- Holds the driven end of a robot's roller brush. The brush's short stub shaft must be carried here alone, against the pull of a chain.
- Datum: the end plate's face toward the brush. The plate is 6 mm thick, with a 38.2 mm hole and four M5 threads on a 50 mm circle.
- The stub has a 15 mm journal. Its shoulder is 7 mm to the brush side, and a retaining ring sits 20 mm to the chain side. On the brush side of the shoulder it is 20 mm across.
- Bearings: 6002, 15 x 32 x 9. Lip seal: 20 x 30 x 5.
- A 32 mm collar turns 15.5 mm to the brush side. The chain starts 25.6 mm to the other side, with its middle at 29.6 mm.
- Chain pull: 286 N rated, 728 N at peak, always in one direction.
- Spray and grit on the brush side. 300 a year.

The chain pulls outside the bearings, so two are needed, as far apart as the stub allows. Between its shoulder and ring there are 27 mm, which puts the two bearings 18 mm apart. The outer one then takes 286 × 32 / 18 = 510 N, and 1.3 kN at peak.

Both sit in one bore, turned in one setting from 6061, so they line up. They go in from the chain side against a shoulder, and a circlip closes the bore. The pull never changes direction, so the outer rings have little tendency to creep. The seat is only 0.01 mm tight, which also spares the 3 mm wall.

The spigot is 38 mm across and reaches 23 mm through the plate, 2.6 mm short of the chain. Toward the brush, a 60 mm flange takes the screws, and a 38 mm nose holds the lip seal. The nose ends at 14 mm, 1.5 mm from the turning collar. It stays bare: 6061 stands the wash water, and an anodised coat 0.01 mm thick would narrow the bore by as much and double the grip on the bearings.

The part in build123d (millimetres):

```python
"""Drive housing. Two 6002 bearings go in from the spigot and carry the chain's pull; a lip seal faces the brush. z = 0 seats on the end plate."""

import math
from build123d import *

CLEAR = {3: 3.4, 4: 4.5, 5: 5.5, 6: 6.6}  # clearance holes of metric screws
B6002 = (15, 32, 9)
SEAT_CHAMFER = 0.3
CLIP_32 = (33.7, 1.2, 5.4)
GROOVE_PLAY = 0.1  # a circlip's groove is this much wider than the ring
SEAL = (20, 30, 5)  # lip seal DIN 3760
LEAD = 0.5
THIN_GRIP = 0.01
HOUSING_D = 60
HOUSING_H = 12
SPIGOT_D = 38
HOUSING_PCD = 50
HOUSING_LAND = 26
TWIN_NOSE, TWIN_SPIGOT, TWIN_SPACER = 14, 23, 9  # the drive stub's housing, each way from the end plate; the ring between its two bearings
TWIN_AT = (-2, -2 - TWIN_SPACER - B6002[2])  # where they begin


def bolt_circle(pcd, count=4, start=45):
    angles = [math.radians(start + 360 * k / count) for k in range(count)]
    return [(pcd / 2 * math.cos(a), pcd / 2 * math.sin(a)) for a in angles]


def section(*corners):
    """Half the section of a turned piece, through corners (diameter, z) or (diameter, z, chamfer)."""
    at, points = [Vector(c[0] / 2, 0, c[1]) for c in corners], []
    for k, corner in enumerate(corners):
        near = (at[k - 1], at[(k + 1) % len(at)])
        points += [at[k] + (q - at[k]).normalized() * corner[2] for q in near] if corner[2:] else [at[k]]
    return Face(Wire.make_polygon(points))


def clip_groove(clip, shaft, z, way=1):
    """Corners of a circlip's groove that begins at z and runs that way, in rising z."""
    low, high = sorted((z, z + way * (clip[1] + GROOVE_PLAY)))
    return [(shaft, low), (clip[0], low), (clip[0], high), (shaft, high)]


seat, shoulder, floor = B6002[1] - THIN_GRIP, TWIN_AT[0] + B6002[2], TWIN_NOSE - SEAL[2]
with BuildPart() as housing:
    revolve(section((seat, -TWIN_SPIGOT, SEAT_CHAMFER), (SPIGOT_D, -TWIN_SPIGOT, LEAD), (SPIGOT_D, 0), (HOUSING_D, 0, LEAD), (HOUSING_D, HOUSING_H, LEAD),
                    (SPIGOT_D, HOUSING_H), (SPIGOT_D, TWIN_NOSE, LEAD), (SEAL[1], TWIN_NOSE, LEAD), (SEAL[1], floor), (HOUSING_LAND, floor), (HOUSING_LAND, shoulder),
                    (seat, shoulder), *clip_groove(CLIP_32, seat, TWIN_AT[1], -1)[::-1]))
    with Locations(*bolt_circle(HOUSING_PCD)):
        Hole(CLEAR[5] / 2)

result = housing.part
```
